This is the surface on which a 35 mm ball rolls in a home football table; 10,000 are needed a year, for indoor use. It lies between walls that stand 1,170 x 680 mm apart, each with a groove 9.6 mm wide and 7.5 mm deep, and it must also floor the 200 mm wide goal in the middle of each 25 mm thick end wall. Supports cross beneath it 276 mm either side of the middle, a slammed rod can spring a side wall outward by about 5 mm, and players put a hand on it to fetch the ball. In each corner, 0.5 mm from the walls, sits a glued ramp 210 mm square, whose two inner edges are 1.5 mm thick and meet in a 12 mm radius; the ball must roll over those edges without a step.

A flat, hard, cheap surface is wanted, so I take 9 mm MDF bought with a printed laminate, and rout it in one set-up.

The board is 1,184 x 694 mm. Its edges lie 7 mm deep in the grooves with 0.5 mm to spare, so a side that springs 5 mm still holds the field. At each end a tongue 199 mm wide runs out to the end wall's outer face and floors the goal. A round cutter would leave a fillet at the tongue's root, which would foul the corner of the goal. Reliefs of 4 mm radius remove it.

The four corner recesses are 1.5 mm deep, which brings the ramps' edges flush with the surface and bares the board for the glue. They run out over the board's edges, have 0.3 mm of play at the ramps' inner edges, and leave 7.5 mm of board. Their 12 mm inner radius matches the ramps.

The model, in CadQuery:

```python
"""Playfield."""

import cadquery as cq

FIELD_L = 1170
FIELD_W = 680
WALL_T = 25
FIELD_T = 9
GROOVE_DEPTH = 7.5
FIELD_PLAY = 0.5
GOAL_W = 200
RELIEF_R = 4  # beside the field's tongues
RAMP_L = 210
RAMP_R = 12
RAMP_EDGE = 1.5
RAMP_PLAY = 0.3
RECESS_L = RAMP_L + 2 * RAMP_R


def both(points):
    return [(way * x, y) for way in (1, -1) for x, y in points]


def field_quarter():
    """The edges lie in the walls' grooves, and a tongue floors each goal mouth."""
    length, tongue = FIELD_L + 2 * (GROOVE_DEPTH - FIELD_PLAY), GOAL_W - 2 * FIELD_PLAY
    width = FIELD_W + 2 * (GROOVE_DEPTH - FIELD_PLAY)
    return (
        cq.Workplane("XY")
        .lineTo(0, width / 2)
        .lineTo(length / 2, width / 2)
        .lineTo(length / 2, tongue / 2 + 2 * RELIEF_R)
        .threePointArc(
            (length / 2 - RELIEF_R, tongue / 2 + RELIEF_R),
            (length / 2, tongue / 2),
        )
        .lineTo(FIELD_L / 2 + WALL_T, tongue / 2)
        .lineTo(FIELD_L / 2 + WALL_T, 0)
        .close()
        .extrude(-FIELD_T)
    )


RECESS_AT = FIELD_PLAY + RAMP_L + RAMP_PLAY - RECESS_L / 2
RECESSES = both([(FIELD_L / 2 - RECESS_AT, way * (FIELD_W / 2 - RECESS_AT)) for way in (1, -1)])


def recess(at):
    # Sinks a ramp's edge flush with the field, and bares the board for its glue
    return (
        cq.Workplane("XY")
        .center(*at)
        .rect(RECESS_L, RECESS_L)
        .extrude(-RAMP_EDGE)
        .edges("|Z")
        .fillet(RAMP_R)
    )


field = field_quarter().mirror("YZ", union=True).mirror("XZ", union=True)
for at in RECESSES:
    field = field.cut(recess(at))

result = field
```
